A sliding heater is locked by a long 8 mm rod that runs across underneath it. The rod screws through a steel plate at the left and has a hand knob at the right. Between them it would sag and whip, so this piece holds it up near the knob. The rod's axis lies 18 mm below the flat underside of the heater's steel floor. The support must sit between 350 and 401 mm from the threaded plate, where the knob's nut begins. The rod has to turn and slide through it, and can be drawn right out to the right. A fixed edge passes 23 mm below the rod's axis as the heater moves. Expect 50 N from a hand on the knob, some warmth, and fat. 300 a year.

All it takes is a hole at the right height, hung from the floor above: an angle in 2 mm stainless 304, laser-cut with its hole and folded once.

The upper leg is 24 x 24 mm and lies flat under the heater's floor, where it is welded. The other leg hangs down 28 mm, with its outer face 399 mm from the threaded plate, so the support is as near the knob as the nut allows. Its lower end is 10 mm below the rod's axis, 13 mm clear of the edge that passes underneath.

The hole is 8.4 mm, so the 8 mm rod turns and slides freely even if the floor isn't quite true to the thread. There are 5.8 mm of metal under the hole and 7.8 at each side. A hand pressing down or sideways loads the leg in its own plane, where it is stiff.

The model, in build123d:

```python
"""Lock bracket, as it hangs in the machine.

x runs right from the heater's middle, with the threaded plate's near face at x = -213. y runs back from the heater's front.
z runs up from the ground, with the underside of the heater's floor at z = 195.
"""

import math
from build123d import *

STOUT = 2.0
HEATER_Y = 256
HEATER_Z = (195, 931)
LOCK_Y, LOCK_Z, LOCK_END = 348, 177, 204  # the knob rides close under the heater's floor, clear of the fixed edge below
WAYS = {"+X": (1, 0, 0), "-X": (-1, 0, 0), "+Y": (0, 1, 0), "-Y": (0, -1, 0), "+Z": (0, 0, 1), "-Z": (0, 0, -1)}
CUT = Mode.SUBTRACT


def outline(corners):
    """A face through corners (x, y) or (x, y, radius)."""
    ends = []
    for before, corner, after in zip(corners[-1:] + corners, corners, corners[1:] + corners[:1]):
        at, radius = Vector(*corner[:2]), corner[2] if len(corner) > 2 else 0
        back, on = (Vector(*before[:2]) - at).normalized(), (Vector(*after[:2]) - at).normalized()
        half = math.radians(back.get_angle(on)) / 2
        run = radius / math.tan(half)
        ends.append((at + back * run, at + (back + on).normalized() * radius * (1 / math.sin(half) - 1) if radius else None, at + on * run))
    arcs = [Edge.make_three_point_arc(a, m, b) for a, m, b in ends if m is not None]
    lines = [Edge.make_line(a[2], b[0]) for a, b in zip(ends, ends[1:] + ends[:1]) if (a[2] - b[0]).length > 1e-6]
    return Face(Wire.combine(arcs + lines)[0])


def circle(d, x=0, y=0):
    return Pos(x, y) * Face(Wire.make_circle(d / 2))


def strip(points, t):
    """The section of a folded sheet: the points follow one face, the metal lies to their left, the inside radius is t."""
    ways = [(Vector(*b) - Vector(*a)).normalized() for a, b in zip(points, points[1:])]
    near, far = [], []
    for point, a, b in zip(points, ways[:1] + ways, ways + ways[-1:]):
        turn, shift = a.cross(b).Z, (a + b) * (t / (1 + a.dot(b)))
        near.append((*point, 0 if abs(turn) < 1e-9 else 2 * t if turn > 0 else t))
        far.append((point[0] - shift.Y, point[1] + shift.X, 0 if abs(turn) < 1e-9 else t if turn > 0 else 2 * t))
    return outline(near + far[::-1])


def prism(sketch, axis, start, end, mode=Mode.ADD):
    """Extrudes a sketch, or several, along an axis. Sketches are drawn in (y, z), (x, z) or (x, y)."""
    plane = {"X": Plane.YZ.offset(start), "Y": Plane.XZ.offset(-start), "Z": Plane.XY.offset(start)}[axis]
    faces = sketch if isinstance(sketch, list) else [sketch]
    extrude([plane * face for face in faces], end - start, dir=WAYS["+" + axis], mode=mode)


x, y = LOCK_END - 18, LOCK_Y - HEATER_Y
with BuildPart() as bracket:
    prism(strip([(x, LOCK_Z - 10), (x, HEATER_Z[0]), (x - 24, HEATER_Z[0])], STOUT), "Y", y - 12, y + 12)
    prism(circle(8.4, y, LOCK_Z), "X", x - STOUT, x, CUT)

result = bracket.part
```
